- Closes the top of a gas burner box whose front is a V, open toward a meat spit.
- Datum: the spit's axis; x right, y rearward. Heights are from the flat plane of the flanges below.
- Flange screws, 3.5 mm: (±42.4, 407.7), (±122.1, 361.7), (±196.5, 318.7), (±259, 265).
- Side panels: outer faces at x −272 and 352. Screws at y 306 and 457, 9 below the plane.
- Box rear: y 505.
- Two hot meshes hang below, 184 wide, centred at (±113, 330) and turned 30 degrees. Their upper edges must be covered.
- A heat wing can be hung at each front corner, on a 5 mm pin at (±258, 242).
- About 180 °C, with fat spray. It comes off for service.
- 150 a year.

Besides itself, the roof carries only a heat wing on each ear. A wing of 1 kg puts 10 N on the pin, 13 in front of the flange. That is 130 N mm on a root 27 wide and 1 thick, or 29 MPa. At 180 °C 304 yields at about 130 MPa, so 1 mm is enough. It stands the heat and fat without paint. It is laser-cut and folded.

The front edge follows the V, 3 mm in front of the mesh planes, so it covers their upper edges. An ear at each front corner has a 6 mm hole for a heat wing.

Both sides fold down 17 over the side panels. This stiffens the sheet, sheds fat outside the box, and gives the side screws a place. The panels measure 624 outside. Folds that lay against them would leave no play, and a roof folded a little tight would have to be forced on. So each fold stands 0.5 clear of its panel: the folds are 625 apart inside, and the overall width is 627. The side screws then draw the folds in.

Eight top holes and four side holes are 3.9 mm for 3.5 mm screws, so the screws go in without forcing. All screws are reached from outside.

Three small tabs, 11 high with 3.5 mm holes, are bent up along the front edge.

The model, in CadQuery:

```python
"""Burner roof. Its origin lies 253 behind the spit's axis and 849 below the plane of the flanges.

The sizes in the code are measured from the spit's axis and from the bench under the machine.
"""

import math
import cadquery as cq

SHEET_CLEAR = 3.9
THIN = 1


def grid(firsts, seconds):
    return [(a, b) for a in firsts for b in seconds]


FIRE_X = (-272, 352)
FIRE_Y = (253, 505)
FIRE_Z = (290, 1140)
FIRE_AT = (0, FIRE_Y[0], FIRE_Z[0])
FACE_AT = (113, 330)
FACE_ANGLE = 30
ROOF_SCREWS, ROOF_SIDE_SCREWS, SHOULDER_SCREW, EAR = grid((-100, -8, 78), (32,)), grid((306, 457), (1130,)), (259, 265), (262, 240)
ROOF_TAB_H, ROOF_TAB_W, ROOF_TAB_HOLE = 11, (16, 24), 3.5  # in the middle, and on the shoulders
ROOF_PLAY = 0.5  # between each fold and its side panel


def folded(plane, corner, foot, leg, length):
    """An angle of sheet with its outside corner at the given point; inside radius one thickness.

    The foot runs along the plane's x and the leg along its y, each to the side of its sign.
    """
    i, j = math.copysign(THIN, foot), math.copysign(THIN, leg)
    return (
        cq.Workplane(plane, origin=corner)
        .moveTo(foot, 0)
        .lineTo(2 * i, 0)
        .tangentArcPoint((0, 2 * j), relative=False)
        .lineTo(0, leg)
        .lineTo(i, leg)
        .lineTo(i, 2 * j)
        .tangentArcPoint((2 * i, j), relative=False)
        .lineTo(foot, j)
        .close()
        .extrude(length)
    )


def mirrored(half):
    """A path that is symmetric about x = 0, from its right half, which runs outward."""
    return [(-x, y) for x, y in half[::-1]] + half


def face(along, behind):
    """A point of the right half of the V in plan; along runs outward."""
    a = math.radians(FACE_ANGLE)
    return (
        FACE_AT[0] + along * math.cos(a) + behind * math.sin(a),
        FACE_AT[1] - along * math.sin(a) + behind * math.cos(a),
    )


FIRE_ROOF = FIRE_Z[1] - THIN
FIRE_EDGE = [face(-112, -3), face(96, -3), (243, FIRE_Y[0])]
ROOF_TOP_SCREWS = mirrored([face(*spot) for spot in ROOF_SCREWS] + [SHOULDER_SCREW])


def fire_plan(x0, x1):
    """The flat of the roof: the V, with an ear for a heat wing at each front corner."""
    ear_x, ear_y = EAR
    half = [*FIRE_EDGE, (ear_x - 12, ear_y - 8), (ear_x + 4, ear_y - 8), (ear_x + 8, FIRE_Y[0])]
    front = mirrored(half)
    return (
        cq.Workplane("XY", origin=(0, 0, FIRE_ROOF))
        .polyline([(x0, FIRE_Y[0]), *front[1:], (x1, FIRE_Y[0]), (x1, FIRE_Y[1]), (x0, FIRE_Y[1])])
        .close()
        .extrude(THIN)
        .edges("|Z")
        .edges("<Y")
        .fillet(6)
    )


def roof_tab(start, end, width):
    """A tab that is bent up from the middle of the roof's front edge between two points."""
    top = FIRE_Z[1] + ROOF_TAB_H
    tab = folded("YZ", (-width / 2, -2 * THIN, FIRE_ROOF), 5 + 2 * THIN, top - FIRE_ROOF, width)
    tab = tab.edges("|Y").edges(">Z").fillet(5)
    tab = tab.cut(cq.Workplane("XZ", origin=(0, 0, top - 5)).circle(ROOF_TAB_HOLE / 2).extrude(5, both=True))
    angle = math.degrees(math.atan2(end[1] - start[1], end[0] - start[0]))
    middle = ((start[0] + end[0]) / 2, (start[1] + end[1]) / 2, 0)
    return tab.rotate((0, 0, 0), (0, 0, 1), angle).translate(middle)


def make_burner_roof():
    (x0, x1), top, nose = (FIRE_X[0] - ROOF_PLAY - THIN, FIRE_X[1] + ROOF_PLAY + THIN), FIRE_Z[1], EAR[1] - 8
    edge = mirrored(FIRE_EDGE)
    right = folded("XZ", (x1, FIRE_Y[1], top), -10, -17, FIRE_Y[1] - FIRE_Y[0] - 3)
    left = folded("XZ", (x0, FIRE_Y[1], top), 16, -17, FIRE_Y[1] - nose)
    left = left.edges("|X").edges("<Z").edges("<Y").fillet(9)
    roof = fire_plan(x0 + 2 * THIN, x1 - 2 * THIN).union(right).union(left)
    for k, width in ((0, ROOF_TAB_W[1]), (2, ROOF_TAB_W[0]), (4, ROOF_TAB_W[1])):
        roof = roof.union(roof_tab(edge[k], edge[k + 1], width))

    flat = cq.Workplane("XY", origin=(0, 0, FIRE_ROOF))
    ear_holes = flat.pushPoints(mirrored([(EAR[0] - 4, EAR[1] + 2)])).circle(6 / 2).extrude(THIN)
    top_holes = (
        cq.Workplane("XY", origin=(0, 0, FIRE_ROOF))
        .pushPoints(ROOF_TOP_SCREWS)
        .circle(SHEET_CLEAR / 2)
        .extrude(THIN)
    )
    side_holes = (
        cq.Workplane("YZ", origin=(x0, 0, 0))
        .pushPoints(ROOF_SIDE_SCREWS)
        .circle(SHEET_CLEAR / 2)
        .extrude(x1 - x0)
    )
    roof = roof.cut(ear_holes).cut(top_holes).cut(side_holes)
    return roof.translate((-FIRE_AT[0], -FIRE_AT[1], -FIRE_AT[2]))


result = make_burner_roof()
```
